- Holds one end of a 12 kg battery in a transport robot; an identical piece holds the other end.
- The pack is 430 long, 150 wide and 110 mm high, and stands on a 4 mm steel floor. The frame already stops it sideways.
- Foam pads, 14 × 60 × 6 mm, lie between clamp and pack, on top and at the end, and work best squeezed to 4 mm.
- On the pack's end, plugs leave a free strip from 50 mm on one side of the middle to 35 mm on the other.
- Rough transport can throw the pack up with 3 g, 180 N at each end.
- One person must free the pack quickly from the end, with little room above.
- 600 a year.

One bent strip does everything: a foot on the floor, an upright at the pack's end and a hook over its top. I laser-cut it from 4 mm DC01, fold it twice on the brake and zinc-plate it.

The width is 70 mm, which fits between the plugs and backs the 60 mm pads. The hook's underside is 114 mm above the floor and the upright stands 4 mm from the pack, so both pads are squeezed by a third and the pack can't rattle.

When the pack jumps, 180 N pull on the hook 43 mm from the screws. That is 7.7 Nm on a section of 160 mm³ between the screw holes, or about 48 MPa. The foot points away from the pack, so its two M4 screws, 44 mm apart, are in the open. With those out, the clamp lifts a little and draws straight off the end.

The part in CadQuery (millimetres):

```python
"""Battery clamp."""

import cadquery as cq

SHEET_T = 4
BATTERY = (430, 150, 110)
CLAMP_W = 70
CLAMP_HOLES = ((24, -22), (24, 22))
FOAM_GAP = 4

CLAMP_H, CLAMP_REACH = BATTERY[2] + FOAM_GAP, 28
CLAMP_OUTLINE = [
    (34, 0),
    (0, 0),
    (0, CLAMP_H),
    (-CLAMP_REACH, CLAMP_H),
    (-CLAMP_REACH, CLAMP_H + SHEET_T),
    (SHEET_T, CLAMP_H + SHEET_T),
    (SHEET_T, SHEET_T),
    (34, SHEET_T),
]


def edge_at(x, z):
    """The edge along y through a corner of the outline."""
    return cq.selectors.NearestToPointSelector((x, 0, z))


clamp = (
    cq.Workplane("XZ")
    .polyline(CLAMP_OUTLINE)
    .close()
    .extrude(CLAMP_W / 2, both=True)
    # outside of the bends
    .edges(edge_at(0, 0) + edge_at(SHEET_T, CLAMP_H + SHEET_T))
    .fillet(2 * SHEET_T)
    # inside of the bends
    .edges(edge_at(SHEET_T, SHEET_T) + edge_at(0, CLAMP_H))
    .fillet(SHEET_T)
)

holes = cq.Workplane("XY").pushPoints(CLAMP_HOLES).circle(5 / 2).extrude(SHEET_T)

result = clamp.cut(holes)
```
